A foundry robot has two equal boxes side by side on the back of its base. One takes the power plug, the other a circuit board and the data plug. Positions are from the box's centre on the mounting face, with y up.

- Base: M6 threads at (±42, ±75), an earthing thread M6 at (−52, −22), and a 64 mm cable hole at (0, −48).
- Board: 110 × 96 mm, centred at (0, 34), on standoffs 20 mm high with M3 × 5 studs at (±50, 77) and (±50, −9).
- Lid: 150 × 200 mm with a flat gasket; its M5 screws stand at (±64, ±89).
- The power socket reaches 18 mm in from the lid's outer face. A 24 mm cable runs from it straight back through the cable hole, at (0, −34).
- The boxes stand 164 mm apart between centres.
- Scale, spray and knocks; IP64.
- 600 a year.

The box has to be tight, take knocks and hold threads at both ends. At 600 a year a die for pressure casting would not pay, so it is sand cast in A356 with the open side down.

- Walls and floor are about 6 mm. The outside tapers by 1.5° and the room by 1.2°, so that pattern and sand part. The floor meets walls and posts in a radius of 4 mm, since at a sharp inner edge the sand crumbles and a knock can start a crack. The room's upright corners have 6 mm at the rim: the taper takes 1.8 mm off them, and the 4.2 mm left at the floor let its radius run round.
- The box is 150 × 200 at the lid, which leaves 14 mm to its neighbour.
- It is 90 deep. The board's upper face stands 27.6 above the mounting face, which leaves 62 mm under the lid for its plugs. The power box has no board, and 72 mm between socket and floor, where the cable runs straight and its cores spread to the poles.
- Each corner thickens into a post, 11 mm in from the walls, for an M5 thread 14 deep. The screws thus stay outside the room.
- The standoffs screw straight into M3 threads in the floor. They are to be ordered with a hexagon of 4.5 mm (5.2 over corners). The upper two stand 8.25 mm from the upper M6 screws, whose heads (10 mm) and these hexagons take 5 + 2.6 = 7.6 mm. That leaves 0.65 mm, or 0.35 mm when the box has shifted by the 0.3 mm that its 6.6 mm holes allow. Hexagons of 5.5 mm (6.35 over corners) would take 5 + 3.2 = 8.2 mm, and could jam against the heads.
- Only the mounting face and the lid's rim are faced, since both must lie flat.
- A closed bead of sealing compound goes on the mounting face, 8 mm in from its edge and round all the holes, before the box is screwed on. The M6 holes and M3 threads go right through the floor, and in the power box the four M3 threads stay empty; without the bead, spray that creeps in behind the box would get through them to the live parts, and the box would miss IP64. A box that has been taken off needs a new bead.

The model, in build123d:

```python
"""Junction box."""

import functools
import math
from typing import NamedTuple
from build123d import *

PITCH = {3: 0.5, 4: 0.7, 5: 0.8, 6: 1, 8: 1.25, 10: 1.5, 12: 1.75, 16: 2, 20: 2.5}
CLEAR = {3: 3.4, 4: 4.5, 5: 5.5, 6: 6.6, 8: 9, 10: 11, 12: 13.5, 16: 17.5, 24: 26}
LEAD = 0.5
DRAFT = 1.5
STOCK = 4
REAMER_SHORT = 0.6
BOX_WIDE = 150
BOX_HIGH = 200
BOX_DEEP = 90
BOX_WALL = 6
BOX_WAY = 64
EARTH_AT = (-52, -22)
X = Vector(1, 0, 0)
Z = Vector(0, 0, 1)


def frame(origin, z=Z, x=X):
    return Plane(origin, x_dir=x, z_dir=z).location


def top(z):
    return Pos(0, 0, z)


def under(z):
    return frame((0, 0, z), -Z)


def corners_of(wide, high, radius=None, at=(0, 0)):
    return [(at[0] + i * wide / 2, at[1] + j * high / 2, *([radius] if radius else [])) for i, j in ((1, 1), (-1, 1), (-1, -1), (1, -1))]


def spots(place, points, z=0):
    return [place * Pos(x, y, z) for x, y in points]


def outline(corners):
    """A sketch through corners (x, y), or (x, y, radius) where they are rounded."""
    with BuildSketch() as sketch:
        Polygon(*[c[:2] for c in corners], align=None)
        for corner in corners:
            if len(corner) == 3:
                fillet(sketch.vertices().sort_by_distance((*corner[:2], 0))[0], corner[2])
    return sketch.sketch


def disc(d, at=(0, 0)):
    with BuildSketch() as sketch:
        with Locations(at):
            Circle(d / 2)
    return sketch.sketch


def prism(sketch, place, z0, z1):
    with BuildPart() as part:
        extrude(place * top(z0) * sketch, z1 - z0, dir=place.z_axis.direction)
    return part.part


def drafted(sketch, place, up, down=0, edge=0, slope=DRAFT):
    """The sketch lies on the parting, and is drawn up and down from there with draft; edge rounds the ends."""
    with BuildPart() as part:
        for high, way in ((up, 1), (down, -1)):
            if high:
                with BuildPart(mode=Mode.PRIVATE) as half:
                    extrude(sketch, high, dir=Z)
                    draft(half.faces().filter_by(Axis.Z, reverse=True), Plane.XY, slope)
                    if edge:
                        fillet(half.faces().sort_by(Axis.Z)[-1].edges(), edge)
                add(half.part if way > 0 else half.part.mirror(Plane.XY))
    return place * part.part


def spun(profile, place=Location()):
    """A body of revolution about z, through corners (radius, z) or (radius, z, fillet)."""
    with BuildPart() as part:
        revolve(Plane.XZ * outline(profile), Axis.Z)
    return place * part.part


class Facing(NamedTuple):
    on: Location
    size: object  # a diameter, or corners
    cored: float = 0
    above: float = 2 * STOCK

    def cutters(self):
        return [prism(outline(self.size) if isinstance(self.size, list) else disc(self.size), self.on, 0, self.above)]


class Bore(NamedTuple):
    on: Location
    d: float
    depth: float
    cored: float = 0
    lead: float = LEAD
    fit: bool = True

    def cutters(self):
        r = self.d / 2
        mouth = [(r, -self.lead), (r + self.lead, 0)] if self.lead else [(r, 0)]
        return [spun([(0, -self.depth), (r, -self.depth), *mouth, (0, 0)], self.on)]


def under_size(d):
    """The stock drill before a reamer."""
    return round(d - 0.25, 1) if d < 13 else math.ceil((d - 0.55) * 2) / 2


class Drilled(NamedTuple):
    on: Location
    at: list
    d: float
    depth: float
    kind: str = "drill"  # or "flat" for a counterbore, or "ream"

    def cutters(self):
        r = self.d / 2
        if self.kind == "ream":
            drill, deep = under_size(self.d), self.depth + REAMER_SHORT
            hole = spun([(0, -deep - 0.18 * drill), (drill / 2, -deep), (drill / 2, -self.depth), (r, -self.depth), (r, -LEAD), (r + LEAD, 0), (0, 0)])
        else:
            hole = spun([(0, -self.depth - 0.18 * self.d * (self.kind == "drill")), (r, -self.depth), (r, 0), (0, 0)])
        return [place * hole for place in spots(self.on, self.at)]


class Tapped(NamedTuple):
    on: Location
    at: list
    m: float
    depth: float
    fine: float = 0

    def sizes(self):
        """Pitch, core hole and its depth."""
        pitch = self.fine or PITCH[self.m]
        return pitch, round(self.m - pitch + 0.01, 1), self.depth + 3 * pitch

    def cutters(self):
        _, core, deep = self.sizes()
        hole = spun([(0, -deep - 0.18 * core), (core / 2, -deep), (core / 2, -self.depth), (self.m / 2, -self.depth), (self.m / 2, 0), (0, 0)])
        return [place * hole for place in spots(self.on, self.at)]


def machine(features):
    """Cuts the features out of the part that is being built."""
    if features:
        add([cutter for feature in features for cutter in feature.cutters()], mode=Mode.SUBTRACT)


BOX_SCREWS, BOX_WAY_AT, LID_SCREWS = corners_of(84, 150), (0, -48), corners_of(BOX_WIDE - 22, BOX_HIGH - 22)
BOARD_SIZE = (110, 96)
BOARD_AT = (0, 34)
BOARD_SCREWS = corners_of(BOARD_SIZE[0] - 10, BOARD_SIZE[1] - 10)  # for standoffs with a hexagon of 4.5, which clear the M6 heads
BOX_CUTS = [
    Facing(under(0), corners_of(BOX_WIDE + 6, BOX_HIGH + 6)),  # gets a bead of sealing compound before the box is screwed on
    Drilled(under(0), [(x, -y) for x, y in (*BOX_SCREWS, EARTH_AT)], CLEAR[6], BOX_WALL + 1),
    Tapped(under(0), [(x, -y - BOARD_AT[1]) for x, y in BOARD_SCREWS], 3, BOX_WALL + 1),
    Bore(under(0) * Pos(0, -BOX_WAY_AT[1]), BOX_WAY, BOX_WALL + 1, lead=1, fit=False),
    Facing(top(BOX_DEEP), corners_of(BOX_WIDE + 6, BOX_HIGH + 6)),
    Tapped(top(BOX_DEEP), LID_SCREWS, 5, 14),
]


@functools.cache
def box_casting():
    parting = top(BOX_DEEP + 3)
    with BuildSketch() as room:
        Rectangle(BOX_WIDE - 2 * BOX_WALL, BOX_HIGH - 2 * BOX_WALL)
        with Locations(*corners_of(BOX_WIDE - 12, BOX_HIGH - 12)):
            RectangleRounded(22, 22, 3, mode=Mode.SUBTRACT)
        fillet([v for v in room.vertices() if abs(v.X) > BOX_WIDE / 2 - BOX_WALL - 0.1 or abs(v.Y) > BOX_HIGH / 2 - BOX_WALL - 0.1], 6)  # the taper leaves 4.2 at the floor, enough for its radius
    body = drafted(outline(corners_of(BOX_WIDE, BOX_HIGH, 12)), parting, 0, BOX_DEEP + 6)
    return body, [drafted(room.sketch, parting, 30, BOX_DEEP + 3 - BOX_WALL, edge=4, slope=1.2)]


raw = box_casting()
cuts = BOX_CUTS

body, cores = raw
with BuildPart() as part:
    add(body)
    for core in cores:
        add(core, mode=Mode.SUBTRACT)
    machine(cuts)

result = part.part
```
